- Spinning disc under a mower that carries three swinging blades at 2,900 rpm, both ways.
- Datum: the drive hub's seat, on the axis; plus is up. The hub has a 14 mm pilot, 3 mm long, and three M4 threads on a 23 mm circle.
- Blades pivot on a 56 mm radius, 120° apart, with their undersides at -7.5. Each swings on an M4 screw whose shoulder ends at -6.3.
- The screws need brass inserts: 8 mm long, for a 5.6 mm hole, with a 6.3 mm collar.
- Above, a fixed ring of 36 to 41 mm diameter comes down to +2. A fixed guard lies at +8, its screw heads reaching +4 at 37 mm radius.
- Each blade pulls outward with 14 N; stones strike.
- Wet grass must not reach the shaft. 40,000 a year.

Stones will hit this disc, so it is moulded in tough PA6-GF30, 2.5 mm thick.

The blades run 7.5 mm below the hub's seat, so the disc is dished: flat at the hub, then down to an outer plate with its underside at -5.7. At 130 mm diameter it covers the pivots, while the blades reach out beyond it. An upturned rim and six low ribs stiffen the plate.

Each insert sits in an 11 mm boss, which leaves 2.7 mm of wall round the 5.6 mm hole. The boss ends at -6.3, where the screw's shoulder lands on the brass, so tightening never clamps the blade. The bosses rise to +4.7, outside the guard's screw heads.

A ring on the disc rises 5 mm round the fixed ring, with about 1.5 mm between them. Grass has to climb over it before it can reach the shaft. The mould parts at the top of the rim.

The model, in build123d:

```python
"""Blade disc. Heights are from the ground, at the highest cut: the drive hub's seat, the brief's datum, lies at z = 52.5 (DISC_SEAT)."""

import math
from build123d import *

CUT_Z = 45
DRAFT = 1
DISC_R, DISC_Z, DISC_T, DISC_SEAT, DISC_SCREW_R = 65, 46.8, 2.5, 52.5, 11.5
BLADE_HUB = (34, 7, 14, 3)
INSERT, INSERT_COLLAR, INSERT_BOSS = (5.6, 8), (6.3, 1), 11  # hole and length of a heat-set M4 insert
PIVOT_R = 56
PIVOT_SHOULDER = (5.6, 1.2)


def plate(corners, radius=0.0, grow=0.0):
    """A sketch from corners (x, y) or (x, y, radius), grown outward by grow."""
    spots = [Vector(*c[:2]) for c in corners]
    hand = math.copysign(1, sum(a.cross(b).Z for a, b in zip(spots, spots[1:] + spots[:1])))
    ends = []
    for k, corner in enumerate(corners):
        here = spots[k]
        back, ahead = (spots[k - 1] - here).normalized(), (spots[(k + 1) % len(spots)] - here).normalized()
        convex, half = hand * math.copysign(1, ahead.cross(back).Z), math.radians(back.get_angle(ahead)) / 2
        middle, r = (back + ahead).normalized(), corner[2] if len(corner) > 2 else radius
        here, r = here - middle * (convex * grow / math.sin(half)), max(r + convex * grow, 0.2) if r else 0
        ends.append((here + back * (r / math.tan(half)), here + middle * (r / math.sin(half) - r), here + ahead * (r / math.tan(half))))
    edges = [Edge.make_three_point_arc(*e) for e in ends if (e[0] - e[2]).length > 1e-6]
    edges += [Edge.make_line(a[2], b[0]) for a, b in zip(ends, ends[1:] + ends[:1]) if (a[2] - b[0]).length > 1e-6]
    face = Face(Wire(edges))
    return face if face.normal_at().Z > 0 else -face


def section(*corners):
    """Half a section (r, z) to revolve about Z."""
    return Plane.XZ * plate(corners)


def polar(radius, count, first=0.0):
    return [(radius * math.cos(math.radians(first + 360 * k / count)), radius * math.sin(math.radians(first + 360 * k / count))) for k in range(count)]


def extruded(face, root, tip, draft=0.0):
    """A sketch raised from height root to height tip, shrinking by the draft."""
    solid = Solid.extrude(Pos(0, 0, root) * face, (0, 0, tip - root))
    if not draft:
        return solid
    walls = [f for f in solid.faces() if abs(f.normal_at().Z) < 0.5]
    return solid.draft(walls, Plane((0, 0, root), z_dir=(0, 0, tip - root)), draft)


def post(x, y, root, tip, d, draft=DRAFT):
    """A drafted boss or core pin, d across at its tip."""
    return Solid.make_cone(d / 2 + abs(tip - root) * math.tan(math.radians(draft)), d / 2, abs(tip - root), Plane((x, y, root), (1, 0, 0), (0, 0, tip - root)))


def bore(x, y, low, high, d):
    return Solid.make_cylinder(d / 2, high - low, Plane((x, y, low)))


def rib(a, b, root, tip, thick, draft=0.6):
    """A drafted rib from a to b, thick at its tip."""
    a, b = Vector(*a), Vector(*b)
    side = (b - a).normalized().cross(Vector(0, 0, thick / 2 + abs(tip - root) * math.tan(math.radians(draft))))
    return extruded(plate([tuple(p)[:2] for p in (a + side, b + side, b - side, a - side)]), root, tip, draft)


DISC_SCREWS = polar(DISC_SCREW_R, 3, 60)
PIVOTS = polar(PIVOT_R, 3)
PAD_Z, DISC_RIM_Z = CUT_Z + PIVOT_SHOULDER[1], DISC_Z + DISC_T + 3.5

top, centre = DISC_Z + DISC_T, DISC_SEAT - DISC_T
with BuildPart() as disc:
    revolve(section((BLADE_HUB[2] / 2 + 0.1, centre), (21, centre), (30, DISC_Z, 10), (DISC_R - 0.1, DISC_Z, 2), (DISC_R, DISC_RIM_Z), (DISC_R - 2, DISC_RIM_Z), (DISC_R - 2.3, top, 0.8), (30.5, top, 8), (23.8, DISC_SEAT - 0.6),
                    (23.4, DISC_SEAT + 5), (21.7, DISC_SEAT + 5), (21.5, DISC_SEAT), (BLADE_HUB[2] / 2 + 0.1, DISC_SEAT)), Axis.Z)
    add([post(*p, DISC_Z + 1, PAD_Z + INSERT[1] + 3, INSERT_BOSS) + post(*p, DISC_Z + 1, PAD_Z, INSERT_BOSS) for p in PIVOTS])
    add([rib(a, b, top - 1, top + 2.5, 1.5) for a, b in zip(polar(26, 6), polar(DISC_R - 1.2, 6))])
    add([bore(*p, PAD_Z, PAD_Z + INSERT[1] + 1, INSERT[0]) + bore(*p, PAD_Z, PAD_Z + INSERT_COLLAR[1], INSERT_COLLAR[0]) for p in PIVOTS], mode=Mode.SUBTRACT)
    add([bore(*p, centre, DISC_SEAT, 4.4) for p in DISC_SCREWS], mode=Mode.SUBTRACT)

result = disc.part
```
